Underside of a palm-sized quadcopter: it closes the body, houses the slide-in battery and completes the camera's bearings. Coordinates in mm: x left from the centreline, y aft, z up from the ground.

- Upper body: rim at z 18.3, inside 29.9 wide, y −38.3 to 57.1; ahead of it two cheeks, x ±8.5 to ±14.6, end at z 14.
- Screws 1.4 × 5, from below, into bosses at (±10.9, −42.4, 29.4) and (±17, 41.5, 18.3).
- Camera trunnions: 4 mm, axis at y −48.5, z 25.6, reaching x ±10.9. Their 84° stop sectors, radius 3.6, must allow 96° of tilt. An O-ring 4 × 1.5 on the right trunnion, squeezed between camera and bearing, holds the tilt.
- Battery: 21.6 wide, z 4.9 to 16.5, enters from the tail up to y −4.7. Its lower edges are stepped up to z 6.1 outside x ±9.65.
- Battery plug: waist 9.2 wide at y −7.1, z 11.8 to 15.6; hold it against mating forces.
- Downward camera 7 × 7 at (0, −14); light pipes 1.8 mm at (±6.7, −19.5).
- Outside air for a pressure sensor.
- Cooling air for the video board, which lies over the front of the tub: it enters behind the camera and leaves through both flanks at y −33 to −21, drawn by the front rotors' wash.
- Motor leads, a pair from each of the four motors, come in through the flanks just above z 18.3, at y ±14.
- 3 mm ground clearance; survives falls; 200,000 a year.

A tub with bearings, rails and screw wells in one piece, at 200,000 a year, means injection moulding. I choose polypropylene for falls and low weight, with a 0.85 mm floor at z 3.9.

The front bosses sit 18 mm above the chin, far beyond a 5 mm screw. So the screws go up inside hollow towers with a 3.2 mm bore and seat on a floor near the top. Beside each tower a web carries the lower half of a bearing, bored 4.2 mm for the 4 mm trunnion. Ribs ahead of and behind the trunnion stop the sectors at both ends of the tilt.

The battery runs on two 0.7 mm rails, topped at z 6.1 to match its steps. A 1 mm bulkhead, notched for the plug's waist and backed by gussets, takes the mating forces. The tail is open for the battery, with edges leaning 3 degrees where the mould shuts. The belly has a pocket that centres the camera, two bosses for the light pipes and a 2.4 mm vent.

The part in build123d (millimetres):

```python
"""Lower shell."""

from functools import cache
from math import radians, tan
from build123d import *

TILT_Y, TILT_Z = -48.5, 25.6
PP_WALL = 0.85
DRAFT = 0.6
ROUND_DRAFT = 1.3
SHUT_DRAFT = 3  # edges of slots and windows, along which the mould's halves shut on each other
RIB_T = 0.7
SLIP = 0.1  # each side of what drops into a moulded seat
MOULDED_HOLE_D = 1.8
BOSS_D = 2.8
NOSE_Y, BROW_Y, TAIL_Y = -59.5, -43, 58
ROOF_Z, RUMP_Z, SEAM_Z, CHEEK_Z, CHIN_Z = 42.8, 30.5, 18.3, 14, 11.7
BODY_HALF, CHEEK_HALF, CHIN_HALF, CHIN_R = 15.8, 14.6, 12.1, 5.5
CHEEK_END_Y = -40.5
SHOULDER = [(9, -3.6, -1.1, -1.6), (11, -1.6, 1.1, -0.4), (13, 1.1, 3.6, 1.2), (14.7, 4.8, 6.6, 3), (16.3, 11, 10.6, 5.6)]
NOTCH_HALF, NOTCH_Y, NOTCH_EDGE_R = 8.4, -39.3, 0.5
LAMP_X, LAMP_Y = 6.7, -19.5
TRUNNION_R = 2
TRUNNION_END = 10.9
TRUNNION_PLAY = 0.1
SADDLE_W, SADDLE_T, RING_LEAD_IN = 7.2, 1.25, 0.45
BELLY_Z, BILGE_Z, BELLY_HALF, SHELL_HALF, LAP = 3.9, 8.3, 12, 14.85, 1
FOREFOOT_Z, BELLY_FRONT_Y, BELLY_REAR_Y, SHELL_TAIL_Y = 10.6, -32.5, 54.5, 57
FLOOR_Z = BELLY_Z + PP_WALL
FLOW_Y = -14
FLOW_W = 7
FLOW_LENS_D = 2.6
VENT, VENT_D, LAMP_D = (-7.2, -7), 2.4, 1.8
COLLAR_Z = 8.5
NOSE_SCREWS = [(side * 10.9, -42.4) for side in (1, -1)]
TAIL_SCREWS = [(side * 17, 41.5) for side in (1, -1)]
TOWER_Z, TOWER_BORE, TOWER_FLOOR, EAR_T = 29.4, 3.2, 1.1, 1.3  # the nose screws sit deep in hollow towers
SCALLOP_R, SCALLOP_Z = 1.1, 16.3  # the arch in each cheek's lower edge, beside the screw's well
BULKHEAD_Y, BULKHEAD_T = -7.6, 1
RAIL_X = 9.8
RAIL_Z = 6.1
RAIL_END_Y = 54.3
COOLING_Y, COOLING_H = (-33, -21), 1.6  # slots in the flanks' upper edges, where the front rotors' wash draws out the video board's cooling air
PACK_HALF = 10.8
PACK_FRONT_Y = -4.7
LID_Z = 15.6
PLUG_W = 9.2
PLUG_H = 3.8
PLUG_Z = LID_Z - PLUG_H / 2


def lean(height, draft=DRAFT):
    """What the draft amounts to over a height."""
    return height * tan(radians(draft))


def block(x0, x1, y0, y1, z0, z1, taper=0, r=0):
    """A box that has these sizes at z0 and narrows toward z1 by the angle taper; r rounds its upright edges."""
    with BuildPart() as part:
        with BuildSketch(Plane.XY.offset(z0)) as plan:
            with Locations(((x0 + x1) / 2, (y0 + y1) / 2)):
                Rectangle(abs(x1 - x0), abs(y1 - y0))
            if r:
                fillet(plan.vertices(), r)
        extrude(amount=z1 - z0, taper=taper)
    return part.part


def turned(points):
    """An outline of (radius, z) turned about the z axis."""
    with BuildPart() as part:
        with BuildSketch(Plane.XZ):
            Polygon(*points, align=None)
        revolve(axis=Axis.Z)
    return part.part


def slab(points, width, plane=Plane.XZ):
    """An outline on a plane, given a width evenly to both sides."""
    with BuildPart() as part:
        with BuildSketch(plane):
            Polygon(*points, align=None)
        extrude(amount=width / 2, both=True)
    return part.part


def post(d, z0, z1, draft=ROUND_DRAFT):
    """A round boss that is d across at its free end z0 and grows by the draft toward its root z1."""
    return turned([(0, z0), (d / 2, z0), (d / 2 + lean(abs(z1 - z0), draft), z1), (0, z1)])


def both_sides(shape):
    return [shape, shape.mirror(Plane.YZ)]


def side_view(nose, top, tail, tuck):
    """The body seen from the side, set in at nose, top and tail. Below the seam the nose leans back by tuck."""
    front, back = NOSE_Y + nose, TAIL_Y - tail
    brow, rump = (BROW_Y + nose / 2, ROOF_Z - top), (back - 4, RUMP_Z - top)
    stern = (back - 0.4, rump[1] - 4)
    with BuildSketch() as view:
        with BuildLine():
            Bezier((front, SEAM_Z), (front + 0.4, SEAM_Z + 0.65 * (brow[1] - SEAM_Z)), (front + 1.5, brow[1] - 0.3), brow)
            Bezier(brow, (-8, brow[1] + 0.7), (24, brow[1] - 3.4), rump)
            Bezier(rump, (back - 1.6, rump[1] - 0.8), (back - 0.5, rump[1] - 1.8), stern)
            Polyline(stern, (back + 1, 0), (front + tuck, 0), (front, SEAM_Z))
        make_face()
    return view.sketch


@cache
def skin(wall=0):
    """The body with its cheeks as one solid; with a wall, what lies that far inside it."""
    tuck, half, nose = (-0.6 if wall else 0.7), BODY_HALF - wall, 2.6 * wall
    with BuildPart() as shoulder:
        for x, at_nose, at_top, at_tail in SHOULDER:
            with BuildSketch(Plane.YZ.offset(x - 0.85 * wall)):
                add(side_view(at_nose + 0.5 * nose, at_top + 0.55 * wall, at_tail + 0.55 * wall, tuck))
        loft()
    outside = block(SHOULDER[0][0] - 0.85 * wall + 0.3, 20, -70, 70, 5, 50) - shoulder.part
    with BuildPart() as body:
        with BuildSketch(Plane.YZ):
            add(side_view(nose, wall, wall, tuck))
        extrude(amount=BODY_HALF + 1, both=True)
        with BuildSketch(Plane.XZ):  # the flanks, widest at the seam
            with BuildLine():
                ThreePointArc((half, SEAM_Z), (half - 0.5, 30), (half - 2, 45))
                if wall:
                    Polyline((half, SEAM_Z), (half + lean(10), SEAM_Z - 10), (0, SEAM_Z - 10))
                else:
                    ThreePointArc((half, SEAM_Z), (half - 0.4, 16), (CHEEK_HALF, CHEEK_Z))
                    Polyline((CHEEK_HALF, CHEEK_Z), (CHIN_HALF, CHIN_Z), (0, CHIN_Z))
                Line((half - 2, 45), (0, 45))
                mirror(about=Plane.YZ)
            make_face()
        extrude(amount=70, both=True, mode=Mode.INTERSECT)
        add(both_sides(outside), mode=Mode.SUBTRACT)
        if not wall:
            with BuildSketch(Plane.YZ):  # the rounded chin
                with Locations((NOSE_Y - 1, CHIN_Z - 1)):
                    Rectangle(CHIN_R + 1, CHIN_R + 1, align=Align.MIN)
                with Locations((NOSE_Y + CHIN_R, CHIN_Z + CHIN_R + 0.02)):
                    Circle(CHIN_R + 0.05, mode=Mode.SUBTRACT)
            extrude(amount=BODY_HALF + 1, both=True, mode=Mode.SUBTRACT)
    return body.part


def notch(wall=0):
    """The gap between the cheeks, which opens upward by the draft."""
    return block(-NOTCH_HALF - wall, NOTCH_HALF + wall, -70, NOTCH_Y + wall, CHIN_Z - 4, 50, -DRAFT, 1.2 + wall)


@cache
def notched_skin():
    """The body with the gap between its cheeks, whose edge is rounded all the way."""
    with BuildPart() as body:
        add(skin())
        add(notch(), mode=Mode.SUBTRACT)
        fillet(body.edges(Select.NEW), NOTCH_EDGE_R)
    return body.part


def saddle_outline(play=0):
    """A saddle's web as (y, z): up to the tilt axis, and behind the bearing on up to the top of the screw's tower. With play, its window in the cheek."""
    front, step, back = TILT_Y - SADDLE_W / 2 - play, TILT_Y + SADDLE_W / 2 + 0.1 - play, CHEEK_END_Y - SLIP + play
    foot, top = CHIN_Z + PP_WALL / 2, TOWER_Z + play
    low, high = lean(TILT_Z - foot, SHUT_DRAFT), lean(top - foot, SHUT_DRAFT if play else DRAFT)
    return [(front - low, foot), (back + high, foot), (back, top), (step + lean(top - TILT_Z, SHUT_DRAFT), top), (step, TILT_Z), (front, TILT_Z)]


def notch_half(z):
    """Half the gap between the cheeks at a height."""
    return NOTCH_HALF + lean(z - CHIN_Z + 4)


def ring_lead_in(way):
    """Ramps on the edges of the right bearing's upper (way 1) or lower (-1) half, which squeeze the O-ring as it comes in."""
    face, r = notch_half(TILT_Z), TRUNNION_R + TRUNNION_PLAY
    with BuildPart() as ramps:
        add(slab([(1 - face, 0), (-face - RING_LEAD_IN, 0), (0.1 - face, way * 1.6), (1 - face, way * 1.6)], SADDLE_W - 0.2))
        add(Rot(Y=-90) * turned([(0, face - 1), (r + 0.7, face - 1), (r + 0.7, face - 0.1), (r - 0.1, face + RING_LEAD_IN - 0.02), (0, face + RING_LEAD_IN - 0.02)]))
    return Pos(0, TILT_Y, TILT_Z) * ramps.part


def scallops():
    with BuildPart() as arch:
        with BuildSketch(Plane.YZ.offset(CHEEK_HALF - 1.1)):
            with Locations((NOSE_SCREWS[0][1], SCALLOP_Z - 5)):
                SlotOverall(10, 2 * SCALLOP_R, rotation=90)
        extrude(amount=3)
    return both_sides(arch.part)


@cache
def tub(wall=0):
    """The lower shell's outer form, or with a wall the room in it."""
    top = SEAM_Z + LAP + 3 * wall
    with BuildPart() as form:
        with BuildSketch(Plane.YZ) as side:
            Polygon((NOTCH_Y - lean(15), 26), (NOTCH_Y, FOREFOOT_Z), (BELLY_FRONT_Y, BELLY_Z), (BELLY_REAR_Y, BELLY_Z), (SHELL_TAIL_Y - 0.3, BILGE_Z), (SHELL_TAIL_Y + 0.2, 26), align=None)
            fillet(side.vertices().group_by(Axis.Y)[0].sort_by(Axis.X)[0], 6)
            if wall:
                offset(amount=-wall, kind=Kind.INTERSECTION)
        extrude(amount=BODY_HALF, both=True)
        with BuildSketch(Plane.XZ) as section:
            right = [(BELLY_HALF, BELLY_Z - 0.001), (SHELL_HALF - 0.2, BILGE_Z), (SHELL_HALF + 0.12, 26)]
            Polygon(*right, *[(-x, z) for x, z in right[::-1]], align=None)
            fillet(section.vertices().group_by(Axis.Y)[1], 3)
            if wall:
                offset(amount=-wall, kind=Kind.INTERSECTION)
        extrude(amount=70, both=True, mode=Mode.INTERSECT)
        with BuildSketch(Plane.XY.offset(top)):
            right = [(BELLY_HALF - 1.6, NOTCH_Y - 2), (BODY_HALF + 1, NOTCH_Y + 5), (BODY_HALF + 1, SHELL_TAIL_Y - 5.4), (BELLY_HALF - 1.2, SHELL_TAIL_Y + 2)]
            Polygon(*right, *[(-x, y) for x, y in right[::-1]], align=None)
            if wall:
                offset(amount=-wall, kind=Kind.INTERSECTION)
        extrude(amount=-top, taper=1, mode=Mode.INTERSECT)
    return form.part


def pack_mouth():
    return block(-PACK_HALF - SLIP, PACK_HALF + SLIP, 50, 62, FLOOR_Z, 24, -SHUT_DRAFT)


def cooling_slots():
    return block(-20, 20, *COOLING_Y, SEAM_Z - COOLING_H, 24, -SHUT_DRAFT)


def tower_wells():
    """The wells through which the nose screws are driven."""
    return [Pos(x, y) * post(TOWER_BORE, TOWER_Z - TOWER_FLOOR, CHIN_Z - 1, DRAFT) for x, y in NOSE_SCREWS]


def vent():
    """Lets the outside pressure reach the barometer."""
    return Pos(*VENT) * post(VENT_D, FLOOR_Z + SLIP, BELLY_Z)


def chin_pockets():
    """The chins are cored from above."""
    x, floor = NOTCH_HALF + PP_WALL + SLIP, CHIN_Z + PP_WALL
    section = [(x, floor), (CHIN_HALF - 0.3, floor), (CHEEK_HALF - 1.4, CHEEK_Z), (x, CHEEK_Z)]
    return both_sides(Pos(Y=TILT_Y - 1.5) * slab(section, 10))


def saddle():
    """The lower half of the left bearing: a web, two ribs that end the tilt, and the tower that a nose screw draws against the airframe."""
    face, floor = NOTCH_HALF, CHIN_Z + PP_WALL
    with BuildPart() as part:
        add(Pos(X=face) * slab(saddle_outline(), 6, Plane.YZ) & block(face - 1, face + SADDLE_T, -60, -30, CHIN_Z, TOWER_Z + 1, DRAFT))
        for y0, y1 in ((0.2 - SADDLE_W / 2, -TRUNNION_R - 0.4), (TRUNNION_R + 0.7, SADDLE_W / 2 + 0.7)):
            add(block(face + 0.8, TRUNNION_END + 0.3, TILT_Y + y0, TILT_Y + y1, floor - 0.3, TILT_Z, DRAFT))
        with Locations(NOSE_SCREWS[0]):
            add(post(TOWER_BORE + 2 * RIB_T, TOWER_Z, floor + 0.6, DRAFT))
            add(block(-0.6, 0.6, 0, NOTCH_Y + 0.4 - NOSE_SCREWS[0][1], SEAM_Z, floor + 0.6, -DRAFT))  # ties the tower to the bay's front wall
    return part.part


@cache
def make_lower_shell():
    """The battery bay, with the chins that close the cheeks and carry the camera's saddles. No lead is fixed to it."""
    with BuildPart() as chins:
        add(notched_skin())
        add(block(-20, 20, -70, CHEEK_END_Y, 0, CHEEK_Z), mode=Mode.INTERSECT)
        add(block(-CHIN_HALF, CHIN_HALF, CHEEK_END_Y - 1, NOTCH_Y + 0.6, CHIN_Z, CHEEK_Z))
        add(chin_pockets() + scallops(), mode=Mode.SUBTRACT)
        add(both_sides(saddle()))
        add(block(-NOTCH_HALF, NOTCH_HALF, -70, 0, CHIN_Z - 4, 50, -DRAFT), mode=Mode.SUBTRACT)
    with BuildPart() as inside:
        add(both_sides(block(NOTCH_HALF + 1.3, NOTCH_HALF + 2.3, NOTCH_Y - 1, NOTCH_Y + 5, 16, BELLY_Z, -DRAFT)))  # gussets behind the chins
        front, back, half, ridge = BULKHEAD_Y, BULKHEAD_Y + BULKHEAD_T, PLUG_W / 2 + 2, LID_Z - 0.8
        add(slab([(front - lean(11), BELLY_Z), (back + lean(11), BELLY_Z), (back, ridge), (back - 0.25, LID_Z), (front + 0.25, LID_Z), (front, ridge)], 2 * half + 1, Plane.YZ)
            & block(-half, half, -20, 0, LID_Z, BELLY_Z, -DRAFT))  # the bulkhead takes the push and pull on the battery plug
        add(both_sides(block(half - 1, half, BULKHEAD_Y - 3.3, back - 0.1, PLUG_Z - 1.1, BELLY_Z, -DRAFT)))  # its gussets
        add(both_sides(block(8.7, 9.7, PACK_FRONT_Y - 5, PACK_FRONT_Y, COLLAR_Z, BELLY_Z, -DRAFT)))  # these take a hard push on the pack
        reach = FLOW_W / 2 + 1
        add(block(-reach, reach, FLOW_Y - reach, FLOW_Y + reach, BELLY_Z, FLOOR_Z + 2.8, r=1.6))
        with Locations((LAMP_X, LAMP_Y), (-LAMP_X, LAMP_Y)):
            add(post(LAMP_D + 2.1, COLLAR_Z, BELLY_Z))
        add(tub(PP_WALL / 2), mode=Mode.INTERSECT)
    with BuildPart() as shell:
        add(tub())
        add(chins.part)
        with BuildSketch(Plane.XY.offset(SEAM_Z)):  # ears for the tail screws, outside the flanks
            with Locations((0, TAIL_SCREWS[0][1])):
                SlotCenterToCenter(2 * TAIL_SCREWS[0][0], BOSS_D + 0.8)
        extrude(amount=-EAR_T)
        add(tub(PP_WALL), mode=Mode.SUBTRACT)
        add(inside.part)
        for y0, y1 in ((NOTCH_Y - 0.4, COOLING_Y[1]), (-17.5, -10.5), (10.5, 17.5), (48, 62)):  # the lap stops at the ends and where the motor leads come in
            add(block(-20, 20, y0, y1, SEAM_Z, 24), mode=Mode.SUBTRACT)
        add(pack_mouth(), mode=Mode.SUBTRACT)
        add(cooling_slots(), mode=Mode.SUBTRACT)
        rail = [(PACK_FRONT_Y + 0.5, FLOOR_Z), (RAIL_END_Y, FLOOR_Z), (RAIL_END_Y, RAIL_Z - 0.4), (RAIL_END_Y - 1, RAIL_Z), (PACK_FRONT_Y + 0.5, RAIL_Z)]
        add(both_sides(Pos(X=RAIL_X + RIB_T / 2) * slab(rail, RIB_T, Plane.YZ)))  # a pack that is held upside down butts on their ends
        with Locations((0, TILT_Y, TILT_Z)):
            Cylinder(TRUNNION_R + TRUNNION_PLAY, 30, rotation=(0, 90, 0), mode=Mode.SUBTRACT)
        add(ring_lead_in(-1), mode=Mode.SUBTRACT)
        half, sill = PLUG_W / 2 + SLIP, PLUG_Z - PLUG_H / 2
        right = [(half, sill), (half + lean(3), LID_Z - 1), (half + 0.6, LID_Z)]
        add(Pos(Y=BULKHEAD_Y) * slab([*right, *[(-x, z) for x, z in right[::-1]]], 2 * BULKHEAD_T + 0.6), mode=Mode.SUBTRACT)
        reach = FLOW_W / 2 + SLIP
        add(block(-reach, reach, FLOW_Y - reach, FLOW_Y + reach, FLOOR_Z, FLOOR_Z + 3, r=0.8), mode=Mode.SUBTRACT)
        add(block(-reach, reach, FLOW_Y - reach, FLOW_Y + reach, FLOOR_Z + 2.1, FLOOR_Z + 3, -30, 0.8), mode=Mode.SUBTRACT)
        with Locations((0, FLOW_Y)):
            r = FLOW_LENS_D / 2 + 2 * SLIP
            add(turned([(0, BELLY_Z), (r + 0.4, BELLY_Z), (r, BELLY_Z + 0.4), (r, FLOOR_Z), (0, FLOOR_Z)]), mode=Mode.SUBTRACT)
        add(vent(), mode=Mode.SUBTRACT)
        with Locations((LAMP_X, LAMP_Y), (-LAMP_X, LAMP_Y)):
            add(post(LAMP_D + 2 * SLIP, BELLY_Z, COLLAR_Z), mode=Mode.SUBTRACT)
            add(turned([(0, COLLAR_Z - 0.6), (LAMP_D / 2 + SLIP, COLLAR_Z - 0.6), (LAMP_D / 2 + 0.55, COLLAR_Z), (0, COLLAR_Z)]), mode=Mode.SUBTRACT)
        add(tower_wells(), mode=Mode.SUBTRACT)
        with Locations(*[(x, y, TOWER_Z) for x, y in NOSE_SCREWS]):
            Cylinder(MOULDED_HOLE_D / 2, 3, mode=Mode.SUBTRACT)
        with Locations(*[(x, y, SEAM_Z) for x, y in TAIL_SCREWS]):
            Cylinder(MOULDED_HOLE_D / 2, 3, mode=Mode.SUBTRACT)
    return shell.part


result = make_lower_shell()
```
